Users bolt their grippers to this part, the last one on a robot arm. It must offer the hole pattern and recess of ISO 9409-1-31.5-4-M5: four M5 on Ø31.5, Ø20 recess, Ø5 pin hole.

Behind it is the last axis's gear. Datum: the gear's output face, z = 0, tool side positive; sizes in mm.

- Output face Ø37, with a centring recess Ø16, 2.2 deep, and a Ø12 hole through.
- Four M3 threads, 5 deep, on Ø31.5 at ±15° and 180° ± 15°; a Ø3 dowel hole at radius 13.75, at 90°.
- The gear's fixed case, Ø47, ends at z = −0.5.
- The tool face lies at z = 7.
- A dot at 90° on the fixed Ø60 ring behind the case shows where the axis's encoder is set; this part's rim needs one to match.
- An air gland, Ø9, hangs from the tool through the middle to z = −3.
- Load: 3 kg held 204 ahead of the datum; the wrist swings and stops it with up to 33 N m, about a cross axis at z = −80.5; 8.3 N m peak about the part's own axis.

Tools are changed often, in oil mist. 400 a year.

With often-changed tools, the M5 threads and the bare locating faces wear first. Stainless 303 holds threads better than aluminium, needs no coating on its fits, and turns easily. Face, recess and rim are turned in one chucking. Soft jaws, bored in place, then grip the rim while the spigot and the back face are turned, so that a tool runs true.

The disc is Ø50 and 7 thick, so each M5 has 7 mm of thread. A Ø16 spigot, 2 long, centres it in the gear. The middle is bored to 12, which lets the Ø9 air gland through.

The M3 screws share the Ø31.5 circle with the tool's threads, in the gaps between them. Their heads sink 3.2 into the face, clear of the tool, with 3.8 of metal beneath. The load tilts the joint with 29.4 × 0.204 = 6 N m. Taken about the edge of the Ø37 face, that is about 110 N on the worst screw. At the wrist's peak torque the load pulls with 33 / 0.285 = 116 N, which tilts the joint with 116 × 0.204 = 24 N m and puts about 430 N on that screw. A tightened M3 of class 12.9 clamps with over 3,000 N, so the joint stays shut.

A Ø3 dowel fixes the angle and could carry the peak torque alone: 8,300 / 13.75 = 604 N, or 85 MPa in shear.

The model, in FreeCAD:

```python
"""Tool flange. The gear's output face, z = 0 in the brief, lies at z = 80.5 here."""

import math
import FreeCAD as App
import Part
from FreeCAD import Vector

LEAD = 0.5  # lead-in chamfer
SLIP = 0.04
TIGHT = 0.02
EASY = 0.01
CLEARANCE = {2.5: 2.9, 3: 3.4, 4: 4.5, 5: 5.5, 6: 6.6, 8: 9, 10: 11}
COUNTERBORE = {2.5: 5, 3: 6.2, 4: 8, 5: 10}
FLANGE_D, FLANGE_FACE = 50, 87.5
TOOL_PCD, TOOL_PILOT, TOOL_PIN, TOOL_PIN_ANGLE = 31.5, 20, 5, 270  # ISO 9409-1-31.5-4-M5


def polar(r, angle):
    return r * math.cos(math.radians(angle)), r * math.sin(math.radians(angle))


def ring(pcd, count, start=0):
    return [polar(pcd / 2, start + 360 * k / count) for k in range(count)]


def chamfered(profile):
    """The corners of a profile; a third number chamfers its corner."""
    points = []
    for before, here, after in zip([profile[-1], *profile], profile, [*profile[1:], profile[0]]):
        if len(here) == 2:
            points.append(here)
            continue
        for other in (before, after):
            share = here[2] / math.dist(here[:2], other[:2])
            points.append((here[0] + share * (other[0] - here[0]), here[1] + share * (other[1] - here[1])))
    return points


def half_section(profile):
    """A turned piece's section from its (radius, z) corners."""
    points = [Vector(r, 0, z) for r, z in chamfered(profile)]
    return Part.Face(Part.makePolygon(points + points[:1]))


def drilled(places, d, depth):
    """Cylinders from the flange's face down."""
    return [Part.makeCylinder(d / 2, depth, Vector(x, y, FLANGE_FACE), Vector(0, 0, -1)) for x, y in places]


def clear(places, m, depth, seat):
    return drilled(places, CLEARANCE[m], depth) + drilled(places, COUNTERBORE[m], seat)


def pinned(places, d, depth, fast=False):
    """Holes for dowels, which are fast in one piece and slide in the other."""
    return drilled(places, d - TIGHT if fast else d + EASY, depth)


def zero_mark(r, angle, z):
    """A drilled dot. Those on the two sides of a joint stand in line in the pose at which its encoder is set"""
    d, depth = 1.5, 0.5
    return [Part.makeCylinder(d / 2, 2 * depth, Vector(*polar(r - depth, angle), z), Vector(*polar(1, angle), 0))]


def turned(profile, *holes):
    piece = half_section(profile).revolve(Vector(0, 0, 0), Vector(0, 0, 1), 360)
    for tools in holes:
        for tool in tools:
            piece = piece.cut(tool)
    return piece


J6_HUB_END = 80.5
FLANGE_MARK = zero_mark(FLANGE_D / 2, 90, FLANGE_FACE - 4)
FLANGE_T_TOOL = FLANGE_FACE - J6_HUB_END
TOOL_FLANGE = [(6, J6_HUB_END - 2, 0.3), (8 - SLIP / 2, J6_HUB_END - 2, 0.3), (8 - SLIP / 2, J6_HUB_END), (FLANGE_D / 2, J6_HUB_END, 0.3),
               (FLANGE_D / 2, FLANGE_FACE, LEAD), (TOOL_PILOT / 2, FLANGE_FACE, LEAD), (TOOL_PILOT / 2, FLANGE_FACE - 4), (6, FLANGE_FACE - 4, 0.3)]
HUB_SCREW_SPOTS = [polar(TOOL_PCD / 2, a) for a in (-15, 15, 165, 195)]
HUB_PIN_SPOT = polar(TOOL_PCD / 2 - 2, TOOL_PIN_ANGLE + 180)
FLANGE_HOLES = clear(HUB_SCREW_SPOTS, 3, FLANGE_T_TOOL, 3.2)
FLANGE_TAPS = drilled(ring(TOOL_PCD, 4, 45), 5, FLANGE_T_TOOL)
FLANGE_PIN = pinned(ring(TOOL_PCD, 1, TOOL_PIN_ANGLE), TOOL_PIN, FLANGE_T_TOOL)  # H7; the pin is fast in the tool
FLANGE_HUB_PIN = pinned([HUB_PIN_SPOT], 3, FLANGE_T_TOOL, True)

result = turned(TOOL_FLANGE, FLANGE_HOLES, FLANGE_TAPS, FLANGE_PIN, FLANGE_HUB_PIN, FLANGE_MARK)
Part.show(result)
```
